- Two of these guide each rotor shaft of a toy quadcopter, one at each end of a slim polypropylene tower.
- Shaft: hardened and ground steel, 1.94 across, up to 12,000 rpm.
- Seat in the tower: 3.0 across and 1.9 deep, with a small lead-in. Around the lower seat there is room for 3.7 across.
- Datum: the tower's end face. The shaft's head (3.1 across) or the gear's hub (3.6 across) runs against the bush 0.4 outside that face, with 0.3 N of thrust.
- A crash can put about 160 N sideways on the upper bush for a moment.
- It gets grease once, at assembly.
- 1,600,000 a year.

A hard shaft at 12,000 rpm would wear and warm a bore in the polypropylene itself, so a brass sleeve goes between. Free-cutting C360 is turned, knurled, reamed and parted off from bar in one chucking, which keeps bore and outside concentric.

The bore is 2.0 mm and leaves 0.06 for grease. The body is 3.08 across over the knurl, an 0.08 mm press in the 3.0 seat, and 1.8 long, so the flange lands before the end does. A bevel at that end starts it straight.

The flange, 3.5 across and 0.4 thick, sets the running face, takes the thrust and passes the lower recess.

Between the seat's lead-in and the bevel about 1.5 of the body's length bears, so the crash load presses the plastic with 160 / (3.08 x 1.5) = 35 MPa. That is about where polypropylene yields, so this seat has no margin and must be tested.

The part in build123d (millimetres):

```python
"""Bush. The flange's upper face lies on z = 0."""

from build123d import *

BUSH_BORE, BUSH_SEAT, BUSH_GRIP, BUSH_L = 2, 3, 0.08, 1.8  # knurled outside, greased inside
BUSH_FLANGE_D, BUSH_FLANGE = 3.5, 0.4


def turned(profile, arc=360, start=0):
    """A ring from an outline of (radius, z) points."""
    with BuildPart() as ring:
        with BuildSketch(Plane.XZ.rotated((0, 0, start))):
            Polygon(*profile, align=None)
        revolve(axis=Axis.Z, revolution_arc=arc)
    return ring.part


bore, seat, flange = BUSH_BORE / 2, (BUSH_SEAT + BUSH_GRIP) / 2, BUSH_FLANGE_D / 2
with BuildPart() as bush:
    add(turned([(bore, -BUSH_FLANGE), (flange, -BUSH_FLANGE), (flange, 0), (seat, 0), (seat, BUSH_L - 0.2), (seat - 0.2, BUSH_L), (bore, BUSH_L)]))

result = bush.part
```
